- Rear housing of a webcam head; the circuit board, front cover, neck and lead are all held by it.
- Datum: centre of the back face; x sideways, y up, z forward.
- Front cover: meets it at z = 23 on an 82.2 x 34.8 mm barrel outline with a 1.2 mm tongue inside. Its two screws come in at (±27, 0), z = 9.8.
- Circuit board: 60 x 20.6 mm, back face at z = 9.8, screws at (±27, 7) and (27, −7). All screws are 2 mm thread-forming.
- Lens holder: its side walls stand on the board at x = ±6.95; a 30 N push comes through them.
- Neck: 7 mm post entering from below at z = 7. Its shoulder, 18.4 x 8.2 mm, bears at y = −16.8. A flat spring, 30 mm long, bears inside at y = −13.25 and slides in from the front.
- Lead: 4 mm, with an 8 x 3.2 mm plug to pass through and a 2.5 mm cable tie that must hold 30 N.
- 200,000 a year.

The board, the spring and the cover go in from the front, so the shell is an open tub in ABS with 1.8 mm walls that lean outward and release from the mould. One slide forms the post's hole and seat.

- Five tapered bosses, 4.4 mm at the top, end at z = 9.8 and take the board's and the cover's screws.
- Two 1 mm ribs, 11 mm long, stand under the lens holder's walls. A 30 N push gives 30 / 22 = 1.4 MPa and hardly bends the board.
- The bottom wall slopes, so a flat seat 17.8 mm wide is built out for the neck. Inside, a level land carries the spring, with a ramp that loads it as it slides in.
- The lead enters by a round-edged slot 4.5 mm wide, which passes the plug end-on.
- A small box on the floor traps the cable tie. Its notched walls narrow to 3.3 mm and pinch the jacket. Its top also supports the board near its fourth corner, which has no screw.

The part in CadQuery (millimetres):

```python
"""Shell."""

from math import radians, sqrt, tan
import cadquery as cq

SEAM = (82.2, 34.8, 24.7, 10.5)  # length, width, end radius, corner radius
BACK = (79, 29, 19, 12.5)
SEAM_Z = 23
BACK_R = 5
WALL = 1.8
PILLARS = [(-27, 0), (27, 0)]
SLANT = (SEAM[1] - BACK[1]) / 2 / SEAM_Z
BOARD_Z = 9.8
BOARD_HOLES = [(-27, 7), (27, 7), (27, -7)]
PILOT = 1.6
BOSS_D = 4.4
HOLDER_W = 15.2
HOLDER_WALL = 1.3
REST_T, REST_L = 1, 11  # ribs behind the holder
NECK_Z = 7
POST_D = 7
SHOULDER_Y, PAD_Y, SEAT_W = 16.8, 13.25, 17.8
FORK_L = 30
DRAFT = 0.6
CRADLE_AT, CABLE_TURN, CABLE_RUN = (-21.4, -6), 8, 17
SLOT_END, SLOT_W, SLOT_H = 4.6, 4.4, 4.5  # the lead's slot passes the 8 x 3.2 inner plug
TIE_W, TIE_T, PINCH_D = 2.5, 0.9, 3.3  # tie and cradle squeeze the jacket to 3.3
CABLE_Z = WALL + TIE_T + PINCH_D / 2


def pill(size, inset=0, z=0):
    """The head's outline: straight sides, barrel ends, round corners."""
    length, width, end_r, corner_r = size
    x, y, r = length / 2 - inset, width / 2 - inset, end_r - inset
    corner = x - r + sqrt(r * r - y * y)
    outline = (
        cq.Workplane("XY", origin=(0, 0, z))
        .moveTo(-corner, -y)
        .lineTo(corner, -y)
        .threePointArc((x, 0), (corner, y))
        .lineTo(-corner, y)
        .threePointArc((-x, 0), (-corner, -y))
        .close()
        .val()
    )
    return outline.fillet2D(corner_r - inset, outline.Vertices())


def turned(*points):
    """A solid of revolution about z from (radius, z) corners."""
    return cq.Workplane("XZ").polyline(points).close().revolve(360, (0, 0, 0), (0, 1, 0))


def drafted(*rows):
    """A ruled solid through the head's outlines: (size, inset, z) each."""
    return cq.Workplane(obj=cq.Solid.makeLoft([pill(*row) for row in rows], True))


def tub(inset):
    return (
        drafted((BACK, inset * (1 - SLANT), inset), (SEAM, inset, SEAM_Z))
        .edges("<Z")
        .fillet(BACK_R - inset)
    )


CRADLE = cq.Location(cq.Vector(*CRADLE_AT, 0), cq.Vector(0, 0, 1), CABLE_TURN)


def pilot(depth, d=PILOT):
    """A cored hole for a thread-forming screw, down from z = 0."""
    r = d / 2 + 0.03
    return turned((0, 0), (r, 0), (r - 0.01 * depth, -depth), (0, -depth))


def cable_slot():
    """A round-ended slot through the back and its edge, in which the lead rises gently to the floor."""
    middle = CRADLE * cq.Location(cq.Vector(-SLOT_END - CABLE_RUN, 0, -1))
    return (
        cq.Workplane(cq.Plane(middle))
        .slot2D(2 * CABLE_RUN, SLOT_W + 0.1)
        .extrude(1 + SLOT_H, taper=1)
        .edges(">Z")
        .fillet(SLOT_W / 2 - 0.3)
    )


def cradle():
    """A box that shuts the cable tie in under the board, and bears the board's corner; its walls pinch the lead."""
    length, width, r = TIE_W + 0.3, PINCH_D + 2 * TIE_T + 0.3, PINCH_D / 2
    outline = cq.Sketch().rect(width + 2 * REST_T, length + 2 * REST_T).vertices().fillet(0.6)
    box = (
        cq.Workplane("YX", origin=(0, 0, BOARD_Z))
        .placeSketch(outline)
        .extrude(BOARD_Z - WALL / 2, taper=-DRAFT)
    )
    flare = 2 * BOARD_Z * tan(radians(DRAFT))
    pocket = (
        cq.Workplane("XY", origin=(0, 0, WALL))
        .rect(length, width)
        .workplane(offset=BOARD_Z)
        .rect(length + flare, width + flare)
        .loft(ruled=True)
    )
    channel = (
        cq.Workplane("YZ", origin=(0, 0, CABLE_Z))
        .moveTo(r, 0)
        .lineTo(r + 0.3, BOARD_Z)
        .lineTo(-r - 0.3, BOARD_Z)
        .lineTo(-r, 0)
        .threePointArc((0, -r), (r, 0))
        .close()
        .extrude(2 * length, both=True)
    )
    return box.cut(pocket).cut(channel).val().moved(CRADLE)


# Seat for the neck's shoulder
seat_h = SEAM_Z - WALL - 1
seat = (
    cq.Workplane("ZX", origin=(0, -SHOULDER_Y, WALL + seat_h / 2))
    .placeSketch(cq.Sketch().rect(seat_h, SEAT_W).vertices().fillet(3))
    .extrude(4, taper=-1)
)
body = tub(0).union(seat).cut(tub(WALL))

# Slot for the lead, with round edges
body = body.cut(cable_slot())
slot_walls = body.faces(
    cq.selectors.BoxSelector((-42, -11.8, -1), (-25, -3.5, 5.5), boundingbox=True)
)
wall_edges = [edge for face in slot_walls.vals() for edge in face.Edges()]
rims = [e for e in wall_edges if sum(e.isSame(other) for other in wall_edges) == 1]
body = body.newObject(sorted(rims, key=lambda e: e.Center().z)).fillet(0.6)

# Bosses for the board and the faceplate
boss_h = BOARD_Z - WALL / 2
boss = turned((0, 0), (BOSS_D / 2, 0), (BOSS_D / 2 + 0.15, -boss_h), (0, -boss_h))
screw_hole = pilot(BOARD_Z - WALL)
for x, y in BOARD_HOLES + PILLARS:
    body = body.union(boss.translate((x, y, BOARD_Z)))
    body = body.cut(screw_hole.translate((x, y, BOARD_Z)))

# Ribs behind the lens holder's side walls take the push that comes through them off the board
ribs = (
    cq.Workplane("YX", origin=(0, 0, BOARD_Z))
    .rarray(1, HOLDER_W - HOLDER_WALL, 1, 2)
    .slot2D(REST_L, REST_T)
    .extrude(BOARD_Z - WALL / 2, taper=-DRAFT)
)
body = body.union(ribs).union(cq.Workplane(obj=cradle()))

# Land for the swivel spring, with a ramp that tensions it as it is pushed in
land = (
    cq.Workplane("YZ", origin=(0, -PAD_Y, NECK_Z))
    .polyline([(0.03, -4), (-0.03, 1.7), (-1.1, 4.7), (-1, -4)])
    .close()
    .extrude(FORK_L / 2 + 2, both=True)
)
post = (
    cq.Workplane("ZX", origin=(0, -SHOULDER_Y, NECK_Z))
    .circle(POST_D / 2 + 0.15)
    .extrude(6)
)

result = body.union(land).cut(post)
```
